Two hollow columns close the corners of a machine guard. This is the outside of such a column. Each guard has two, so we need 80 a year.

Datum: the guard's outer corner at floor level. Guard panels butt against the column 400 mm along each wall. Their side flanges are 80 mm deep, with Ø7 holes 40 mm in from the outside, at heights of 250 and 1,750. The bolts come from the panel's side, and the column is closed by then, so nobody can reach inside it.

Plates 8 mm thick close the column at the floor and at the top, which is at 2,000 mm; their outer corner has a radius of 20. An inner skin closes the back, its hidden face 78 mm in from each outside face.

The column has no floor anchors. It leans on the panels, weighs under 70 kg and is lifted by its top plate. It stands indoors, in dust.

One sheet can make both outside faces and both joining flanges, so the visible corner has no seam. I take 2 mm DC01, laser-cut, with the two end flanges folded and the corner bent on the press brake with an R18 punch, which gives R20 outside to match the end plates.

The faces are 400 mm wide and the flanges 78 mm deep, so they end on the inner skin. The height is 2,000 − 2 × 8 = 1,984 mm. The blank comes to about 940 x 1,984 mm and fits a standard 1,000 x 2,000 sheet.

As no hand reaches the inside, the threads must be there before the column is closed. Each flange has two Ø8.7 holes for self-clinching M6 nuts, 40 mm in, at 250 and 1,750 mm. The panel's bolts then go in from outside.

The sheet is powder-coated only after the column has been welded, so the coating also covers the seams.

The model, in CadQuery:

```python
"""Corner outer skin."""

import cadquery as cq

PANEL_D = 80
CORNER_LEG = 400
GUARD_H = 2000
SKIN = 2
BEND_R = 2
END_PLATE = 8
COLUMN_R = 20
JOINT_BOLTS = (250, 1750)  # heights

COLUMN_Z = (END_PLATE, GUARD_H - END_PLATE)
CLINCH_HOLE = 8.7  # M6 self-clinching nut

end = PANEL_D - SKIN
outer_r = BEND_R + SKIN
column_inner_r = COLUMN_R - SKIN
inner_leg = CORNER_LEG - SKIN

skin = (
    cq.Workplane("XY", origin=(0, 0, COLUMN_Z[0]))
    # outside of the sheet
    .moveTo(end, CORNER_LEG)
    .lineTo(outer_r, CORNER_LEG)
    .tangentArcPoint((-outer_r, -outer_r))
    .lineTo(0, COLUMN_R)
    .tangentArcPoint((COLUMN_R, -COLUMN_R))
    .lineTo(CORNER_LEG - outer_r, 0)
    .tangentArcPoint((outer_r, outer_r))
    .lineTo(CORNER_LEG, end)
    # and back along the inside
    .lineTo(inner_leg, end)
    .lineTo(inner_leg, SKIN + BEND_R)
    .tangentArcPoint((-BEND_R, -BEND_R))
    .lineTo(COLUMN_R, SKIN)
    .tangentArcPoint((-column_inner_r, column_inner_r))
    .lineTo(SKIN, inner_leg - BEND_R)
    .tangentArcPoint((BEND_R, BEND_R))
    .lineTo(end, inner_leg)
    .close()
    .extrude(COLUMN_Z[1] - COLUMN_Z[0])
)

joint_points = [(PANEL_D / 2, z) for z in JOINT_BOLTS]
fore_holes = (
    cq.Workplane("YZ", origin=(CORNER_LEG, 0, 0))
    .pushPoints(joint_points)
    .circle(CLINCH_HOLE / 2)
    .extrude(-SKIN)
)
left_holes = (
    cq.Workplane("XZ", origin=(0, CORNER_LEG, 0))
    .pushPoints(joint_points)
    .circle(CLINCH_HOLE / 2)
    .extrude(SKIN)
)

result = skin.cut(fore_holes).cut(left_holes)
```
